A ring of wound steel strip is to be covered with copper wire by a shuttle winder. The strip's edges are sharp and would cut the enamel, so each end of the ring needs protection.
- Ring: 42.3 inside, 51.5 outside, 26 long, all on one axis; allow for uneven build.
- Wire: two enamelled wires of 1.0 mm laid side by side, 50 turns in one layer, pulled tight over both ends.
- Room: the bare protection must leave a bore of at least 40 mm and stay within 54 mm outside, and add no more than 1 mm at each end.
- It stays under the winding for life, at up to 70 °C.
- Two per product, 200,000 a year, the same part at both ends.

Wire pulled over a steel edge needs a smooth, rounded bend, so the cap is a ring-shaped channel that slips over the end of the core. Its outer corners have a 0.6 mm radius.

It is moulded in flame-retardant PA6 with a 0.6 mm wall and floor. The bore is 40.6 and the outside 53.2, inside the room given. The channel is 0.25 mm wider than the steel on each side at its mouth, which takes up uneven build.

The rims reach only 3.4 mm along the core. Between two caps the wire spans 19.2 mm and stands 0.85 mm clear of the steel, so a full-length sleeve is not needed. Draft of 0.6° releases the channel from a plain two-plate mould. The gate's stub would chafe the wire, so the caps are tumbled.

The part in CadQuery (millimetres):

```python
"""Core cap. A channel that keeps the wire off the core's edges; its floor lies on z = 0."""

import math

import cadquery as cq

DRAFT, PLAY = 0.6, 0.1
CORE_ID, CORE_OD, CORE_PLAY = 42.3, 51.5, 0.25
CORE_CAP_T = 0.6
CORE_CAP_H = 4
CORE_R, BUILD = (CORE_OD + CORE_ID) / 4, (CORE_OD - CORE_ID) / 2
CAPPED = BUILD + 2 * (CORE_CAP_T + CORE_PLAY)


def ring(width, height, radius):
    """A drafted ring on the cap's open end, its top edges rounded."""
    foot = CORE_CAP_T - CORE_CAP_H
    top = width / 2 - height * math.tan(math.radians(DRAFT))
    return (
        cq.Workplane("XZ")
        .polyline([
            (CORE_R - width / 2, foot),
            (CORE_R + width / 2, foot),
            (CORE_R + top, foot + height),
            (CORE_R - top, foot + height),
        ])
        .close()
        .revolve(360, (0, 0, 0), (0, 1, 0))
        .faces(">Z")
        .edges()
        .fillet(radius)
    )


cap = ring(CAPPED, CORE_CAP_H, CORE_CAP_T).cut(
    ring(BUILD + 2 * CORE_PLAY, CORE_CAP_H - CORE_CAP_T, 2 * PLAY)
)

result = cap
```
